In the middle of an air spring, a piston 70 mm across carries a rubber diaphragm 0.9 mm thick, and this part clamps the diaphragm's centre and holds a stop disk above it. Heights count from the diaphragm's upper face. The piston's 44 mm hub ends at +1 mm, with a 15.95 mm pilot above it and four M5 threads evenly spaced on a 33 mm circle; a bead round the hub, 2.2 mm wide, would stand to +1.6 mm if free. A moving lid surrounds the part with a 70 mm opening and its top at +12 mm. The lid may rise 5 mm before it meets the disk, and sway 3 mm before it meets this part. An overfilled spring pulls the disk upward with 2.7 kN. Air must reach the piston's 8 mm bore. 600 are needed yearly.

Two motions set the outside. The lid's opening less 3 mm all round gives a diameter of 64 mm, and its top plus 5 mm of rise gives a height of 17 mm.

The underside has to seal without crushing the thin diaphragm. A recess 1 mm deep and 50.4 mm wide lets the part sit metal on metal on the hub. The bead, 2.5 mm high when free, is left 1.9 mm and so squeezed by 24%. The recess is 1 mm wider than the bead needs, so the rubber can bulge. The outer rim just meets the diaphragm, and its edges are rounded so that they don't cut it.

A 16 mm bore centres the part on the pilot and passes the air. Four 5.5 mm holes let M5 screws run through to the piston: 2.7 kN is about 670 N each, little for M5. Everything but these holes is round, so it is turned from 6061 bar.

The model, in build123d:

```python
"""Spacer."""

from build123d import *

EDGE = 0.5
FINE_EDGE = 0.3
TRAVEL = 5
RUBBER_T = 0.9
BEAD_W = 2.2
BEAD_H = 2.5
BEAD_SQUEEZE = 0.6
BULGE = 1
BEAD_GROOVE_W, BEAD_GROOVE = BEAD_W + BULGE, BEAD_H - BEAD_SQUEEZE - RUBBER_T
HUB_D = 44
BEAD_ROOM_D = HUB_D + 2 * BEAD_GROOVE_W
PILOT_D = 16
LID_H = 12
SPACER_D = 64
SPACER_H = LID_H + TRAVEL
PISTON_CIRCLE = 33
CLEAR = {3: 3.4, 4: 4.5, 5: 5.5, 6: 6.6, 8: 9}


def circle(d, count, start=0):
    return [Rot(0, 0, start + k * 360 / count) * Pos(d / 2, 0, 0) for k in range(count)]


DISK_SCREWS = circle(PISTON_CIRCLE, 4, 45)


def half_section(points):
    """A turned piece's outline in radius and height; a corner may add fillet or chamfer, and its size."""
    with BuildSketch(Plane.XZ) as section:
        Polygon(*(corner[:2] for corner in points), align=None)
        for r, z, feature, size in (corner for corner in points if len(corner) > 2):
            feature(section.vertices().sort_by_distance((r, z, 0))[0], size)
    return section.sketch


bore, room, r = PILOT_D / 2, BEAD_ROOM_D / 2, SPACER_D / 2
with BuildPart() as spacer:
    revolve(half_section([(bore, BEAD_GROOVE, chamfer, EDGE), (room, BEAD_GROOVE), (room, 0, fillet, FINE_EDGE), (r, 0, fillet, 1),
                          (r, SPACER_H, chamfer, EDGE), (bore, SPACER_H, chamfer, EDGE)]), Axis.Z)
    with Locations(*DISK_SCREWS):
        Hole(CLEAR[5] / 2)

result = spacer.part
```
